- Closes the back of a round camera housing on a robot's deck, and lets the leads out.
- Datum: the barrel's rear face, on its axis. The barrel is 47 mm outside and 36 inside.
- The camera module's rear flange, 35.8 mm across, lies 12 mm inside the barrel and must not move back.
- Three countersunk M3 × 10 screws come radially through the barrel, 6 mm from its rear face and 120° apart.
- A 4 mm lead and a thin lamp lead leave on the axis through a rubber grommet for a 14 mm hole; its head stands out 6 mm.
- The lead drops through the deck 40 mm behind the barrel and needs a 13 mm bend radius.
- Rain and dust. The screws are set in a sealing thread locker, and the faces between cap and barrel in a sealant that doesn't harden. 10 a year.

Everything here is round, so the cap is turned from 6061. It is painted outside only: spigot and threads are masked, as a coat of paint is thicker than the spigot's play of 0.04 mm allows.

A spigot of 35.96 mm slides into the barrel. It is 12 mm long, so its end is also the stop behind the camera module. Inside it is hollow to 24 mm, which leaves a 6 mm wall. The M3 screws end within that wall, 1.2 mm from the hollow, and can't touch the leads.

Outside, a short cone falls from 47 to 20 mm and sheds water. It is only 10 mm high: with the grommet's 6 mm, 24 mm remain before the lead's drop, enough for its 13 mm bend.

The 14 mm hole is 5 mm long and opens into the hollow, so the grommet has an edge to hold behind and the leads have room to spread. The three threads are made in a jig. They run through into the hollow, so the thread locker has to keep water out there, as the sealant does round the spigot.

The part in build123d (millimetres):

```python
"""Rear camera cap."""

import math
from dataclasses import dataclass
from functools import cache
from build123d import *

ADD = Mode.ADD
CUT = Mode.SUBTRACT
Z = Vector(0, 0, 1)
HERE = Location()


def sin(degrees):
    return math.sin(math.radians(degrees))


def cos(degrees):
    return math.cos(math.radians(degrees))


def tan(degrees):
    return math.tan(math.radians(degrees))


def frame(origin, z=Z, x=None):
    """A place with its z axis, and its x axis where that matters."""
    return Plane(origin, x_dir=x, z_dir=z).location


def above(points, z):
    """Mouths of holes in a face that looks up."""
    return [Pos(x, y, z) for x, y in points]


def around(r, z, angles):
    """Mouths of radial holes in a round piece."""
    return [frame((r * cos(a), r * sin(a), z), (cos(a), sin(a), 0), Z) for a in angles]


@dataclass(frozen=True, eq=False)
class Screws:
    """Like screws: the seats of their heads, the grip from there to the tapped piece, and how deep the heads are sunk."""

    kind: str
    m: int
    length: float
    grip: float
    at: list
    sink: float = 0


PITCH = {3: 0.5, 4: 0.7, 5: 0.8, 6: 1, 8: 1.25, 10: 1.5, 12: 1.75}
SUNK = "ISO10642"
GRUB = "ISO4026"
LEAD_IN = 0.5  # chamfer on bores, spigots and shaft ends
SLIP = 0.04
GROMMET_HOLE = 14


@dataclass(frozen=True)
class Lamp:
    d: float
    length: float
    stalk_z: float
    seams: tuple = ()

    @property
    def screws(self):
        """Two screws go down through the lamp and its stalk, and set its aim; z runs up from the stalk's foot."""
        grip = STALK_L - SPOT_FACE + self.d - LAMP_SINK
        return Screws(SUNK, 3, 5 * math.ceil((grip + 4.5) / 5), grip, above(STALK_HOLES, grip), LAMP_SINK)


@dataclass(frozen=True)
class Camera:
    d: float
    bore: float
    length: float
    cone: tuple  # the cap's foot, tip and height
    lamp: Lamp
    lamp_angles: tuple
    stalk_z: float
    hood: float = 3
    seams: tuple = ()

    @property
    def cap_screws(self):
        wall = (self.d - self.bore) / 2 - 0.3
        return Screws(SUNK, 3, 2 * math.ceil(wall / 2 + 2), wall, around(self.d / 2 - 0.3, CAP_SPIGOT / 2, (90, 210, 330)), 0.3)

    @property
    def set_screw(self):
        length = math.floor((self.d - self.bore) / 2)  # clamps the module by its rear flange
        return Screws(GRUB, 3, length, 0, around((self.bore - MODULE_PLAY) / 2 + length, CAP_SPIGOT + MODULE_FLANGE / 2, [330]))

    @property
    def stalks(self):
        return around(self.d / 2 - SPOT_FACE, self.stalk_z, self.lamp_angles)


CAP_SPIGOT = 12
CAP_HOLLOW = 5
MODULE_PLAY, MODULE_FLANGE = 0.2, 4
STALK_L = 10
SPOT_FACE = 1
STALK_HOLES = [(-5, 0), (5, 0)]
LAMP_SINK = 0.6
REAR_CAMERA = Camera(47, 36, 70, (47, 20, 10), Lamp(14, 44, 18), (69,), 44)


def turned(profile, mode=ADD, at=HERE):
    """Revolves points (diameter, z) about z; a third number chamfers that corner."""
    with BuildSketch(Plane.XZ, mode=Mode.PRIVATE) as section:
        with BuildLine():
            Polyline([(p[0] / 2, p[1]) for p in profile], close=True)
        make_face()
        for d, z, size in (p for p in profile if len(p) > 2):
            chamfer(section.vertices().sort_by_distance((d / 2, z, 0))[0], size)
    body = revolve(section.sketch, Axis.Z, mode=Mode.PRIVATE)
    add([place * body for place in (at if isinstance(at, list) else [at])], mode=mode)


def tap_drill(m, pitch=None):
    return round(m - (pitch or PITCH[m]) + 0.01, 1)


def tap(screws, through=None, at=HERE):
    """Tapped holes: blind, with the drill's run-on and point, or through a wall of the given thickness."""
    m, pitch, core, top = screws.m, PITCH[screws.m], tap_drill(screws.m), -screws.grip
    if through:
        floor = [(m, top - through), (0, top - through)]
    else:
        end = -screws.length - math.ceil(1.5 * pitch)
        floor = [(m, end), (core, end), (core, end - 2 * pitch), (0, end - 2 * pitch - core / 2 / tan(70))]
    turned([(0, top), (m, top), *floor], CUT, [at * place for place in screws.at])


def cap_blank(camera):
    (foot, tip, height), spigot, room = camera.cone, camera.bore - SLIP, camera.bore - 12
    with BuildPart() as cap:
        turned([(GROMMET_HOLE, -height), (tip, -height), (foot, -2), (foot, 0), (spigot, 0), (spigot, CAP_SPIGOT, LEAD_IN), (room, CAP_SPIGOT), (room, -CAP_HOLLOW), (GROMMET_HOLE, -CAP_HOLLOW)])
    return cap.part


def camera_cap(camera):
    with BuildPart() as cap:
        add(cap_blank(camera))
        tap(camera.cap_screws, 7)
    return cap.part


@cache
def make_rear_camera_cap():
    return camera_cap(REAR_CAMERA)


result = make_rear_camera_cap()
```
